Design the blade for the two clockwise rotors (seen from above) of a 163 g quadcopter. Each rotor has two, so we need 400,000 a year.

It swings on a sleeve 3.4 mm in diameter, 5.2 mm from the shaft, in a gap of 1.5 mm between the top of the motor can and a bridge. The can is 16.6 mm across, and the bridge reaches 7.8 mm from the shaft. Each rotor lifts 0.40 N in hover at 7,900 rpm and up to 0.78 N at 11,000. Aim for a rotor of about 115 mm; the next shaft is 142 mm away.

For packing, both blades of a rotor fold to the same side and lie parallel across the can, pivots 10.4 mm apart. The body's floor is then 3.1 mm above the can's top. The blades will hit walls and shins.

Fingers and furniture decide the material: PA6, which bends before it breaks, moulded and gated at the root.

The eye is 1.3 mm thick with a 3.6 mm bore, so it swings freely in its gap. Out to 11.5 mm from the shaft the shank is narrow and almost flat, which lets it cross the can when folded. Then it widens to 13 mm of chord at 28 mm radius and narrows to 4.4 mm at the tip. Pitch falls from 18° to 10° outward, as the speed rises. Thickness goes from 1.2 to 0.7 mm.

Folded, the two blades overlap by about 2 mm, the leading edge of one above the trailing edge of the other. The highest edge is about 3.0 mm above the can, which only just clears the floor while the blade lies level. The eye's 0.2 mm of play in its gap lets that edge rise by another 0.6 mm or so, so with the quadcopter upside down the blade comes to rest against the floor, under its own weight, which does no harm.

The blade weighs about 0.45 g, centred near 30.5 mm. At 11,000 rpm it pulls with some 18 N, and the eye's 3.1 mm² beside the bore carry that at 6 MPa.

The part in FreeCAD (millimetres):

```python
"""Blade B. The origin is on the pivot's axis, 5.2 from the shaft, level with the top of the can; the blade runs toward +x."""

import math
import FreeCAD as App
import Part
from FreeCAD import Vector


def lean(height, draft):
    return abs(height) * math.tan(math.radians(draft))


PROP_D = 115
PIVOT_R = 5.2
SLEEVE_D = 3.4
BLADE_EYE_D = 6.2
BLADE_T = 1.3
BLADE_ROWS = [(7.6, 3.8, 0, 1.2, 0, 0), (11.5, 4.4, 1, 1.2, 0, 0.05), (16, 6.6, 8, 1.15, -0.2, 0.5), (21.5, 10.8, 18, 1.05, -0.5, 0.55), (28, 13, 17, 1.0, -0.6, 0.2),
              (38, 12.2, 14.5, 0.9, -0.5, 0), (48, 9.8, 12, 0.8, -0.6, 0), (54.5, 7.4, 10.5, 0.75, -1.0, 0), (PROP_D / 2, 4.4, 10, 0.7, -1.6, 0)]
BLADE_EDGE, BLADE_CAMBER, BLADE_MID, BLADE_DRAFT = 0.45, 0.035, 0.75, 15


def camber_line(row, u):
    """A point of a blade section's middle line; u runs from -1 at the trailing edge to 1 at the leading edge."""
    r, chord, pitch, _, sweep, lift = row
    rise = u * chord / 2 * math.sin(math.radians(pitch)) + BLADE_CAMBER * chord * min(pitch / 10, 1) * (0.5 - u * u)
    return Vector(r - PIVOT_R, sweep + u * chord / 2 * math.cos(math.radians(pitch)), BLADE_MID + lift + rise)


def spline(points, parameters):
    curve = Part.BSplineCurve()
    curve.interpolate(Points=points, Parameters=parameters)
    return curve.toShape()


def blade_section(row):
    """The back is a little narrower than the face, and shorter at the tip: the edges have draft."""
    spots = [-1.0, -0.7, -0.3, 0.2, 0.6, 0.85, 1.0]
    edge = max(BLADE_EDGE, row[3] * 0.8 - row[2] * 0.04)
    half = [Vector(0, 0, (edge + (row[3] - edge) * (1 - u * u) * (1 + 0.4 * u)) / 2) for u in spots]
    back = [camber_line(row, u) + h for u, h in zip(spots, half)]
    face = [camber_line(row, u) - h for u, h in zip(spots, half)]
    back = [p - Vector(0, u * lean(edge, BLADE_DRAFT), 0) for p, u in zip(back, spots)]
    if row is BLADE_ROWS[-1]:
        low = face[0].z
        back, face = [[p - Vector(lean(p.z - low, BLADE_DRAFT), 0, 0) for p in line] for line in (back, face)]
    return Part.Wire([spline(back, spots), Part.makeLine(back[-1], face[-1]), spline(face, spots), Part.makeLine(face[0], back[0])])


def blade_foil():
    return Part.makeLoft([blade_section(row) for row in BLADE_ROWS], True, False, False, 8)


def make_blade_a():
    """For the rotors that turn anticlockwise, seen from above."""
    eye = Part.makeCone(BLADE_EYE_D / 2, BLADE_EYE_D / 2 - lean(BLADE_T, 8), BLADE_T, Vector(0, 0, BLADE_MID - BLADE_T / 2))
    bore = Part.makeCylinder((SLEEVE_D + 0.2) / 2, 4, Vector(0, 0, -1))
    return blade_foil().fuse(eye).removeSplitter().cut(bore)


shape = make_blade_a()

result = shape.mirror(Vector(0, 0, 0), Vector(0, 1, 0))
Part.show(result)
```
